A small cap covers the place where a servo motor's power lead enters its frame, and this part keeps splashed water out between the cap and the frame's flat top. From the cap's centre, with the lead leaving toward +y, the cap's underside has a recess of 23.4 x 23.9 mm, 0.8 deep, inside a stop rim, and M2.5 screws pass at x = -9.6 and 9.6. On the frame, a bush rim of 13.6 x 4.2 mm is centred at (4, -8.8), and an earth screw with a 6 mm washer stands at (-7.2, -7.7), with a lug that reaches 7 mm from it at 35° to the x axis; 1,000 a year.

Nitrile sheet 1 mm thick in a 0.8 mm recess is squeezed by a fifth, while the cap's rim takes the rest of the screws' force.

- The outline is 23.1 x 23.6 mm, 0.15 mm clear of the rim all round.
- One opening of 21.45 x 6.65 mm frees both the bush and the earth washer. They lie side by side, and a strip of rubber between them would seal nothing. It clears the washer by 0.3 mm. It clears the bush's rim by 0.15 mm at the end, x = 10.8, and along the long side, y = -10.9, which is as far as the gasket can shift. That leaves 0.6 mm of rubber at the end, which widens to 0.6 / 0.8 = 0.75 mm when squeezed and has 0.9 mm of room between the bush's rim and the cap's. Along the side, 0.75 mm widens to 0.94 mm in 1.05 mm. An opening of 21.3 x 6.6 mm would touch the end of the bush's rim and clear its side by only 0.1 mm. The 0.75 mm of rubber at the end would then widen to 0.94 mm in the same 0.9 mm, and could ride up on the rim.
- From it a 3 mm slot runs out at 35° under the lug, so the lug lies on its washer and not on rubber.
- The screws get slots 2.9 mm wide, open to the sides, in place of holes. A hole would leave a fragile web of about half a millimetre at the edge.
- Beside the large opening as little as 0.6 mm of rubber remains. That is too narrow for a steel-rule die, so the part is cut by laser.

The part in FreeCAD (millimetres):

```python
"""Cap gasket."""

import FreeCAD as App
import Part
from FreeCAD import Vector

EDGE = 0.3
CLEARANCE = {2.5: 2.9, 3: 3.4, 4: 4.5}
GASKET_T = 1
RIM_W, GASKET_INSET = 0.8, 0.95  # the cap stands on a rim round the gasket, which stops the screws
SHIFT = GASKET_INSET - RIM_W  # how far the gasket can move within that rim
WASHER_D = 6
CAP_X, CAP_S = -4, 47.3
CAP_W = 25
CAP_L = 25.5
CAP_R = 1.3
CAP_SCREW_X = 9.6
CAP_SCREW_D = 2.5
POCKET_W = 6.4
LEAD_SLOT_W, LEAD_SLOT_L, LEAD_SLOT_S = 13, 3.4, 56.1
LEAD_BUSH_RIM = 0.4  # how far the bush's rim laps the slot's long sides; at the ends it is EDGE
EARTH_X = -11.2
EARTH_S = 55
EARTH_D = 3
LUG_REACH = 7
LUG_ANGLE = 35
CAP_SCREWS = ((-CAP_SCREW_X, 0), (CAP_SCREW_X, 0))


def rounded_plate(left, low, right, high, radius):
    """A plate of the gasket's thickness with rounded corners."""
    plate = Part.makeBox(right - left, high - low, GASKET_T, Vector(left, low, 0))
    corners = [e for e in plate.Edges if e.BoundBox.ZLength > GASKET_T / 2]
    return plate.makeFillet(radius, corners)


def slot(x, y, length, width, angle):
    """A slot whose first end is centred on x, y and which runs off at the angle."""
    r = width / 2
    outline = Part.Wire([
        Part.LineSegment(Vector(0, -r, 0), Vector(length, -r, 0)).toShape(),
        Part.Arc(Vector(length, -r, 0), Vector(length + r, 0, 0), Vector(length, r, 0)).toShape(),
        Part.LineSegment(Vector(length, r, 0), Vector(0, r, 0)).toShape(),
        Part.Arc(Vector(0, r, 0), Vector(-r, 0, 0), Vector(0, -r, 0)).toShape(),
    ])
    solid = Part.Face(outline).extrude(Vector(0, 0, GASKET_T))
    solid.Placement = App.Placement(Vector(x, y, 0), App.Rotation(Vector(0, 0, 1), angle))
    return solid


def cap_pockets(width):
    """Two U-shaped pockets round the cap's screws, open to the sides."""
    return [slot(x, y, 2 * POCKET_W, width, 0 if x > 0 else 180) for x, y in CAP_SCREWS]


gasket_w, gasket_l = CAP_W - 2 * GASKET_INSET, CAP_L - 2 * GASKET_INSET
gasket = rounded_plate(-gasket_w / 2, -gasket_l / 2, gasket_w / 2, gasket_l / 2, CAP_R - RIM_W)
for pocket in cap_pockets(CLEARANCE[CAP_SCREW_D]):
    gasket = gasket.cut(pocket)
gasket = gasket.cut(slot(EARTH_X - CAP_X, CAP_S - EARTH_S, LUG_REACH, EARTH_D, LUG_ANGLE))
# Clear of the earth washer on the left and above, and of the bush's rim on the right and below
left, right = EARTH_X - WASHER_D / 2 - EDGE, LEAD_SLOT_W / 2 + EDGE + SHIFT
low, high = CAP_S - LEAD_SLOT_S - LEAD_SLOT_L / 2 - LEAD_BUSH_RIM - SHIFT, CAP_S - EARTH_S + WASHER_D / 2 + EDGE
gasket = gasket.cut(rounded_plate(left - CAP_X, low, right - CAP_X, high, 1))

result = gasket.removeSplitter()
Part.show(result)
```
